- Closes the lock and electronics on the outside of a right upper arm. Takes knocks, no working load. 100 a year, no mould budget.
- Datum: elbow axis at the cuff's face; X front, Y to the shoulder, Z outward. Stay below Z 25.
- Inside: base plate of 27.3 mm radius round the axis, reaching Y 159; tallest screw head Z 19.7 at (4.5, 13).
- M2.5 threads at (-12.5, -17.5), Z 15.3, and (-12, 145), (13, 145), Z 11.5.
- A forearm link, 17 mm wide with its top at Z 9, swings from -Y forward through 120°.
- Front edge: switch stem 4.5 × 2 mm, travel 1.5, at Y 102, Z 13.2, on a cap with a flange of 10.5 × 2 mm behind the wall, its face at X 18.9; lamps at Y 76 and 87, Z 12.6.
- Back edge: charging plug 10.6 × 8.5 mm at Y 95, Z 9.7. Release pads at Y 1 to 10.5 and 40.5 to 50, top Z 8.1; a fingertip pushes the lower one up to 4 mm in.

The openings face front, back and down, so a mould would need slides as well as its own cost. Powder-printed PA12, painted white, makes them free.

- The wall is 1.2 mm. With the roof at Z 22, the tallest screw head has 1.1 mm of air.
- The hub is 60 mm across, which goes round the base plate; the body narrows above it.
- Three 8 mm bosses hang from the roof onto the threads. Each screw head sits in a 5.6 mm bore, on 2 mm of material.
- The link's slot leaves 0.6 mm at the sides and above, and ends at the 120° position.
- The switch slot is 7 × 2.5 mm for stem and travel, with a flat at X 19.2 behind it for the cap to slide on. The flat is cut into the wall's inside from Y 95 to 109, up to Z 14.5: at Y 108 the uncut wall would lean in to X 18.7 at the flange's top edge, Z 14.2, and the flange would run 0.2 mm into it at the end of its travel. The cut leaves 0.8 mm of wall at the thinnest spot. The plug's window is 11.5 × 9 mm.
- Both release windows open to the lower edge, so the cover drops over the pads. A dish of 8 mm radius lets a fingertip follow the lower pad in.

The part in build123d (millimetres):

```python
"""Upper cover right."""

import functools
import math
from build123d import *

BELOW = (Align.CENTER, Align.CENTER, Align.MAX)
ABOVE = (Align.CENTER, Align.CENTER, Align.MIN)
MOST_FLEXION = 120  # the elbow's fold, in degrees from a straight arm
COVER_WALL = 1.2
HUB_R = 30
UPPER_ROWS = [(-HUB_R, -HUB_R, HUB_R, 22, 3.4), (14, -28, 30, 22, 3.4), (30, -26, 29, 22, 3.4), (52, -20, 28, 22, 3.2), (72, -17, 27, 21, 3.1),
              (102, -18, 24, 20, 3), (130, -20, 22, 19, 3), (162, -21, 20, 18, 3)]
UPPER_ENDS = ((HUB_R, 2), (14, 2.5))
TOP_SCREWS, TOP_POST_Z = ((-12, 145), (13, 145)), 11.5
COVER_BOSS_D, COVER_BORE_D, COVER_SEAT = 8, 5.6, 2
LAMPS, LAMP_D, LAMP_Z = (76, 87), 2, 12.6
SWITCH_AT = (16, 102)
SWITCH_SLOT = (7, 2.5)
SWITCH_Z = 13.2
CAP_X = 17.5
CAP_FLANGE = (1.4, 10.5)
CAP_H = 2
USB_AT, USB_WINDOW = (-12, 95), (11.5, 9)  # passes a USB Micro-B plug of 10.6 x 8.5
SLOT_GAP = 0.6  # round the link
BASE_T = 3
WASHER_T = 1
LINK_T = 5
LOCK_T = 4
END_PLAY = 0.2
LINK_Z = BASE_T + WASHER_T
LOCK_Z = LINK_Z + LINK_T
BRIDGE_Z = LOCK_Z + LOCK_T + WASHER_T + END_PLAY
LINK_W = 17
POST_D = 8
SPIGOT_L = 1.1
STOP_REACHES, UPPER_POSTS = (17.5, 27), ((9, 41), (-12.2, 42.5))
PAWL_AT = (-13, 27)
RELEASE_Z = BASE_T + 0.1
RELEASE_T = 5
RELEASE_WINDOWS, DISH_AT, DISH_R = ((-2, 11.2), (37.4, 51.4)), (-33.8, 5), 8  # a fingertip follows the pad into the dish
DETENT_R = 24.5
BALL_OUT = 0.7
PRINT_PLAY = 0.3
MAIN_Z = 11
M25_CLEAR = 2.9


def sin(a):
    return math.sin(math.radians(a))


def cos(a):
    return math.cos(math.radians(a))


def polar(r, a):
    return Vector(r * cos(a), r * sin(a))


def crown(y, x0, x1, top, fullness, floor):
    """A cover's section at y: open from x0 to x1 at the floor, and arched up to top."""
    half, high, step = (x1 - x0) / 2, top - floor, math.pi / 16
    reach = [(a, (abs(cos(a)) ** fullness + abs(sin(a)) ** fullness) ** (-1 / fullness)) for a in (180 * k / 16 for k in range(17))]
    points = [Vector(x0 + half + half * r * cos(a), y, floor + high * r * sin(a)) for a, r in reach]
    arch = Edge.make_spline(points, [Vector(0, 0, way * high * step) for way in (1, -1)], parameters=list(range(17)), scale=False)
    return Face(Wire([arch, Edge.make_line(points[-1], points[0])]))


def rounded(row, depth, plan, floor):
    """Rows that close an end over depth; plan is 2 for a round end and more for a blunt one."""
    y, x0, x1, top, fullness = row
    mid, rows = (x0 + x1) / 2, []
    for f in (0.2, 0.3, 0.4, 0.5, 0.6, 0.7, 0.8, 0.87, 0.93, 0.97, 0.99, 1):
        out = (1 - f ** plan) ** (1 / plan)
        rise = (1 - out ** fullness) ** (1 / fullness)
        rows.append((y + depth * (1 - out), mid + (x0 - mid) * f, mid + (x1 - mid) * f, floor + (top - floor) * rise, fullness - 0.8 * out ** 2))
    return rows


def even(rows, count=34):
    """Rows at even steps, on curves that pass through the given ones and never overshoot them."""
    steps = [math.hypot(b[0] - a[0], max(abs(v - u) for u, v in zip(a[1:4], b[1:4]))) for a, b in zip(rows, rows[1:])]
    rates = [[(v - u) / h for u, v in zip(a, b)] for a, b, h in zip(rows, rows[1:], steps)]
    slopes = [rates[0], *([2 * p * q / (p + q) if p * q > 0 else 0 for p, q in zip(a, b)] for a, b in zip(rates, rates[1:])), rates[-1]]
    out = []
    for i in range(count):
        s, k = i * sum(steps) / (count - 1), 0
        while k < len(steps) - 1 and s > steps[k]:
            s, k = s - steps[k], k + 1
        t, h = s / steps[k], steps[k]
        out.append([(1 + 2 * t) * (1 - t) ** 2 * a + t * (1 - t) ** 2 * h * p + t * t * (3 - 2 * t) * b + t * t * (t - 1) * h * q
                    for a, b, p, q in zip(rows[k], rows[k + 1], slopes[k], slopes[k + 1])])
    return out


def pebble(rows, ends, floor, wall=0):
    """The body of a cover; with a wall, the room inside it, which runs out past the floor and past an open end."""
    rows = [(y, x0 + wall, x1 - wall, top - wall, n) for y, x0, x1, top, n in rows]
    floor -= 0.5 * bool(wall)
    for way, end in zip((1, -1), ends):
        first, *rest = rows[::way]
        first = (first[0] + way * (wall if end else -wall), *first[1:])
        rows = ((rounded(first, way * (end[0] - wall), end[1], floor) if end else [first]) + rest)[::way]
    with BuildPart() as body:
        loft([crown(*row, floor) for row in even(rows)])
    return body.part


def slab(x0, x1, y0, y1, z0, z1):
    return Solid.make_box(x1 - x0, y1 - y0, z1 - z0, Plane((x0, y0, z0)))


STOP_SIDE = (LINK_W + POST_D) / 2
POSTS = [(-STOP_SIDE, -STOP_REACHES[0]), tuple(polar(STOP_REACHES[1], MOST_FLEXION - 90) + polar(STOP_SIDE, MOST_FLEXION))[:2], *UPPER_POSTS]
BALL_AT = (PAWL_AT[0], PAWL_AT[1] + DETENT_R + BALL_OUT, RELEASE_Z + RELEASE_T / 2)
HUB_SCREW_Z, TOP_SCREW_Z, WRIST_SCREW_Z = (foot + COVER_SEAT for foot in (BRIDGE_Z + SPIGOT_L, TOP_POST_Z, LOCK_Z))


def cover_bosses(screws, inside):
    """Bosses that hang from a cover's roof; screws: place, the boss's foot, and the head's seat."""
    with BuildPart() as bosses:
        with Locations(*((*at, foot) for at, foot, _ in screws)):
            Cylinder(COVER_BOSS_D / 2, HUB_R, align=ABOVE)
        add(inside, mode=Mode.INTERSECT)
    return bosses.part


@functools.cache
def make_upper_cover_right():
    screws = [(POSTS[0], BRIDGE_Z + SPIGOT_L, HUB_SCREW_Z), *((at, TOP_POST_Z, TOP_SCREW_Z) for at in TOP_SCREWS)]
    within, dish = pebble(UPPER_ROWS, UPPER_ENDS, 0, COVER_WALL / 2), (*DISH_AT, BALL_AT[2])
    window_top, guide = RELEASE_Z + RELEASE_T + SLOT_GAP, CAP_X + CAP_FLANGE[0] + PRINT_PLAY
    with BuildPart() as backing:  # behind the finger's dish, and the flat that the switch's cap slides on
        with Locations(dish):
            Sphere(DISH_R + COVER_WALL)
        add(slab(-2 * HUB_R, 0, -HUB_R, HUB_R, -HUB_R, window_top), mode=Mode.SUBTRACT)
        add(slab(guide, HUB_R, SWITCH_AT[1] - SWITCH_SLOT[0], SWITCH_AT[1] + SWITCH_SLOT[0], MAIN_Z, HUB_R))
        add(within, mode=Mode.INTERSECT)
    with BuildPart() as part:
        add(pebble(UPPER_ROWS, UPPER_ENDS, 0))
        add(pebble(UPPER_ROWS, UPPER_ENDS, 0, COVER_WALL), mode=Mode.SUBTRACT)
        add([cover_bosses(screws, within), backing.part])
        # The wall leans in over the cap's flange: the flat is carried up into it
        add(slab(CAP_X, guide, SWITCH_AT[1] - SWITCH_SLOT[0], SWITCH_AT[1] + SWITCH_SLOT[0], MAIN_Z, SWITCH_Z + CAP_H / 2 + PRINT_PLAY), mode=Mode.SUBTRACT)
        with Locations(*((*at, seat) for at, _, seat in screws)):
            Cylinder(COVER_BORE_D / 2, HUB_R, align=ABOVE, mode=Mode.SUBTRACT)
            Cylinder(M25_CLEAR / 2, 3, align=BELOW, mode=Mode.SUBTRACT)
        with Locations(dish):
            Sphere(DISH_R, mode=Mode.SUBTRACT)
        add([slab(-2 * HUB_R, 0, *span, -1, window_top) for span in RELEASE_WINDOWS], mode=Mode.SUBTRACT)
        with BuildSketch(Plane.XY.offset(LOCK_Z + SLOT_GAP)):  # the link's slot
            half, last = LINK_W / 2 + SLOT_GAP, MOST_FLEXION - 90
            Polygon((-half, 0), (-half, -2 * HUB_R), (2 * HUB_R, -2 * HUB_R), polar(2 * HUB_R, last) + polar(half, MOST_FLEXION), polar(half, MOST_FLEXION), align=None)
        extrude(amount=-HUB_R, mode=Mode.SUBTRACT)
        with BuildSketch(Plane.YZ):
            with Locations((SWITCH_AT[1], SWITCH_Z)):
                RectangleRounded(*SWITCH_SLOT, 0.5)
            with Locations(*((y, LAMP_Z) for y in LAMPS)):
                Circle(LAMP_D / 2)
        extrude(amount=2 * HUB_R, mode=Mode.SUBTRACT)
        with BuildSketch(Plane.YZ):
            with Locations((USB_AT[1], MAIN_Z - 1.3)):
                RectangleRounded(*USB_WINDOW, 2)
        extrude(amount=-2 * HUB_R, mode=Mode.SUBTRACT)
    return part.part


result = make_upper_cover_right()
```
